- End plate for a steel tube that shields a hydraulic motor on a digging attachment. It meets stones and kerbs first.
- Datum: motor axis, and the tube's front end as z = 0.
- Tube: 86 mm outside, 2.5 mm wall, with three lobes of 10 mm radius, centred 45 mm from the axis at 36, −32 and 205 degrees.
- The motor's end is 4 mm behind z = 0 and must not be touched.
- Long M8 screws run through the lobes to threads in the housing. These begin at z = −102 and are 14 mm deep. Stock lengths are 120 and 130 mm; the heads are 13 mm across.
- Nothing here has to be tight.
- 250 are needed each year.

With 4 mm of air in front of the motor, the plate must not dish when it is hit, so I take 12 mm S355, cut by laser to the tube's outline. It stays 0.5 mm inside that outline, so no edge overhangs to catch.

At the full 12 mm the screws do not work out: 120 mm ones would hold by 6 mm of thread, and 130 mm ones would bottom. I therefore mill the rim and lobes down to 9 mm, which gives the 120 mm screw 9 mm of thread. What is left is a round boss, 74 mm across, with a 1.5 mm chamfer. It clears the screw heads by 1.5 mm, and they stand only 5 mm above it. The three holes are 9 mm.

The part in FreeCAD (millimetres):

```python
"""Motor cover cap."""

import math
import FreeCAD as App
import Part
from FreeCAD import Vector

CLEAR = {5: 5.5, 6: 6.6, 8: 9, 10: 11, 12: 13.5}


def polar(radius, *angles):
    return [(radius * math.cos(math.radians(a)), radius * math.sin(math.radians(a))) for a in angles]


SHROUD_R = 43
SHROUD_LOBE = 10
SHROUD_CAP_T = 12
SHROUD_CAP_EAR = 9
SHROUD_ANGLES, SHROUD_CIRCLE, SHROUD_BOSS, SHROUD_END_R = (36, -32, 205), 45, 74, SHROUD_R - 0.5
SHROUD_SCREWS = polar(SHROUD_CIRCLE, *SHROUD_ANGLES)


def shroud_section(radius, lobe):
    """A circle with a lobe at each of the motor cover's screws."""
    blend = 3
    # centre of the blend between the circle and the side of a lobe
    y = lobe + blend
    x = math.sqrt((radius + blend) ** 2 - y ** 2)
    centre = Vector(x, y, 0)
    rim = centre * (radius / (radius + blend))
    side = Vector(x, lobe, 0)
    middle = centre + ((rim + side) * 0.5 - centre).normalize() * blend

    upper = [Vector(SHROUD_CIRCLE, lobe, 0), side, middle, rim]
    lower = [Vector(p.x, -p.y, 0) for p in reversed(upper)]
    outline = lower + [Vector(SHROUD_CIRCLE + lobe, 0, 0)] + upper

    angles = sorted(SHROUD_ANGLES)
    edges = []
    for angle, following in zip(angles, angles[1:] + [angles[0] + 360]):
        turn = App.Rotation(Vector(0, 0, 1), angle)
        p = [turn.multVec(v) for v in outline]
        next_rim = App.Rotation(Vector(0, 0, 1), following).multVec(outline[0])
        between = Vector(*polar(radius, (angle + following) / 2)[0], 0)
        edges += [
            Part.Arc(p[0], p[1], p[2]).toShape(),
            Part.LineSegment(p[2], p[3]).toShape(),
            Part.Arc(p[3], p[4], p[5]).toShape(),
            Part.LineSegment(p[5], p[6]).toShape(),
            Part.Arc(p[6], p[7], p[8]).toShape(),
            Part.Arc(p[8], between, next_rim).toShape(),
        ]
    return Part.Face(Part.Wire(edges))


cap = shroud_section(SHROUD_END_R, SHROUD_LOBE - 0.5).extrude(Vector(0, 0, SHROUD_CAP_EAR))

boss = Part.makeCylinder(SHROUD_BOSS / 2, SHROUD_CAP_T - SHROUD_CAP_EAR, Vector(0, 0, SHROUD_CAP_EAR))
boss = boss.makeChamfer(1.5, [e for e in boss.Edges if abs(e.CenterOfMass.z - SHROUD_CAP_T) < 0.01])
cap = cap.fuse(boss).removeSplitter()

for x, y in SHROUD_SCREWS:
    cap = cap.cut(Part.makeCylinder(CLEAR[8] / 2, SHROUD_CAP_EAR + 2, Vector(x, y, -1)))

result = cap
Part.show(result)
```
